A toy quadcopter's battery bay needs a cover that opens only with a tool and keeps its screw, and that also carries a 5 g camera through 1 m falls; 100,000 a year. From the body's centre and seam, in mm with x forward, the seat is at z -13 round a bay from x -25.5 to 25.5, 26.2 wide, with finger hollows 15 x 37 at its middle; a pocket in front, 10.4 wide from x 26.7 to 28.5, has its floor at z -14.15, and an M2 insert sits at x -28.2. The screw is an M2 x 7 with 3 of thread and a 1.4 neck; the camera's top is at z -14, its ears span z -17.1 to -19.3 with 1.6 holes at (7, ±11.3) for 1.4 x 5 tapping screws, the 14 g cell presses down through foam, and the ground is at z -25.5.

The cover needs one fixing that a child cannot open by hand, so a tongue holds the front and a single screw the rear. ABS moulds the tongue and the screw's boss with the plate, which is 1 mm thick and laps the bay by 1.1 mm.

The tongue is 10 mm wide and lies in the plate's own plane, clear of the cell. A 2 mm slide frees it. Two low rails guide the cover in the bay.

The screw boss reaches down to z -17. Its end is a 1 mm lip, to be tapped M2. The thread is run through once, and the neck then hangs in the lip, so the screw cannot fall out. As drawn, the lip misses this need: its hole is 2 mm, which leaves the tap nothing to cut, and the screw drops through. The hole must be 1.6 mm, the tapping size for M2, which still clears the 1.4 mm neck. Above the lip is a 3 mm deep room. The loosened thread draws back into it, which lets the cover slide.

Two 3 mm bosses reach down to the camera's ears and take its tapping screws in 1.1 mm pilots. The lower edge is rounded by 0.3 mm.

The model, in CadQuery:

```python
"""Battery door."""

import math
import cadquery as cq

DRAFT = 0.7
SLOPE = math.tan(math.radians(DRAFT))
LEAD = 0.3  # the chamfer that leads the tongue into its pocket
SMALL_PILOT = 1.1
SMALL_BOSS_D = 3
CELL_L = 42
CELL_ROOM = 44
BAY_REAR = -25.5
BAY_FRONT = 25.5
BAY_W = 26.2
BAY_SEAT = -13
BAY_CORNER = 0.8
STOP_X = BAY_FRONT - CELL_ROOM
CELL_X = STOP_X + 0.1 + CELL_L / 2
FINGER_W = 15
FINGER_SPAN = 37
FINGER_CORNER = 6
DOOR_T = 1
DOOR_LAP = 1.1
RAIL_H = 1.2
RAIL_T = 1.1
KEEPER_X = BAY_FRONT + 1.3
TONGUE_L = 1.5
TONGUE_W = 10
DOOR_SCREW_X = -28.2
DOOR_SCREW_D = 2
DOOR_SCREW_L = 7
DOOR_THREAD_L = 3
DOOR_BOSS_D, DOOR_LIP_T = 4.4, 1  # the lip is tapped M2: the thread is run through it once, and it then keeps the screw in the door by its neck
INSERT_BOSS_D = 5.4
DOOR_HEAD_Z = BAY_SEAT + DOOR_THREAD_L - DOOR_SCREW_L
CAMERA_X = 7
CAMERA_HALF = 4.2
CAMERA_EAR_Y = 11.3
EAR_T = 1.1
CAMERA_Z = BAY_SEAT - DOOR_T - CAMERA_HALF


def post(d, root, tip):
    """A drafted boss, or the hole that a drafted core pin leaves: d across at height tip, wider toward root."""
    height = abs(tip - root)
    way = cq.Vector(0, 0, 1 if tip > root else -1)
    return cq.Workplane(
        obj=cq.Solid.makeCone(d / 2 + height * SLOPE, d / 2, height, cq.Vector(0, 0, root), way)
    )


def bore(d, low, high):
    return cq.Workplane("XY", origin=(0, 0, low)).circle(d / 2).extrude(high - low)


def block(length, width, root, tip, corner):
    """A drafted rib or pocket: length by width at height tip, larger toward root."""
    more = abs(tip - root) * SLOPE
    wide = cq.Sketch().rect(length + 2 * more, width + 2 * more).vertices().fillet(corner + more)
    narrow = cq.Sketch().rect(length, width).vertices().fillet(corner)
    return (
        cq.Workplane("XY")
        .placeSketch(
            wide.moved(cq.Location(cq.Vector(0, 0, root))),
            narrow.moved(cq.Location(cq.Vector(0, 0, tip))),
        )
        .loft(ruled=True)
    )


def bay_plate(lap, z, thickness):
    """The door's plate: it laps the bay and its finger hollows by lap, and takes in the door's screw."""
    bay = (
        cq.Workplane("XY", origin=((BAY_FRONT + BAY_REAR) / 2, 0, z))
        .box(BAY_FRONT - BAY_REAR + 2 * lap, BAY_W + 2 * lap, thickness, centered=(True, True, False))
        .edges("|Z")
        .fillet(BAY_CORNER + lap)
    )
    fingers = (
        cq.Workplane("XY", origin=(0, 0, z))
        .box(FINGER_W + 2 * lap, FINGER_SPAN + 2 * lap, thickness, centered=(True, True, False))
        .edges("|Z")
        .fillet(FINGER_CORNER + lap)
    )
    screw = (
        cq.Workplane("XY", origin=(DOOR_SCREW_X + 1, 0, z))
        .slot2D(2 + INSERT_BOSS_D, INSERT_BOSS_D)
        .extrude(thickness)
    )
    return bay.union(fingers).union(screw)


CAMERA_EARS = [(CAMERA_X, way * CAMERA_EAR_Y) for way in (1, -1)]

under = BAY_SEAT - DOOR_T
door = bay_plate(DOOR_LAP, under, DOOR_T).faces("<Z").edges().fillet(0.3)

# the tongue lies in the door's plane, clear of the cell
tongue = (
    cq.Workplane("XY", origin=(KEEPER_X - TONGUE_L, 0, under))
    .box(2 * TONGUE_L, TONGUE_W, DOOR_T, centered=(False, True, False))
    .faces(">X")
    .edges("<Z")
    .chamfer(LEAD)
)
door = door.union(tongue)

# rails that guide it in the bay
rail = block(CELL_L - 6, RAIL_T, BAY_SEAT, BAY_SEAT + RAIL_H, 0.5)
for way in (1, -1):
    door = door.union(rail.translate((CELL_X, way * (BAY_W / 2 - RAIL_T / 2 - 0.1), 0)))

for x, y in CAMERA_EARS:
    door = door.union(post(SMALL_BOSS_D, under, CAMERA_Z + EAR_T).translate((x, y, 0)))
    door = door.cut(bore(SMALL_PILOT, CAMERA_Z, BAY_SEAT).translate((x, y, 0)))

# the loosened screw's thread draws back into this boss, so that the door can slide
screw_at = (DOOR_SCREW_X, 0, 0)
door = (
    door.union(post(DOOR_BOSS_D, under, DOOR_HEAD_Z).translate(screw_at))
    .cut(post(DOOR_SCREW_D + 0.3, BAY_SEAT, DOOR_HEAD_Z + DOOR_LIP_T).translate(screw_at))
    .cut(bore(DOOR_SCREW_D, DOOR_HEAD_Z, BAY_SEAT).translate(screw_at))  # the lip's hole, which must be 1.6 to be tapped M2
)

result = door
```
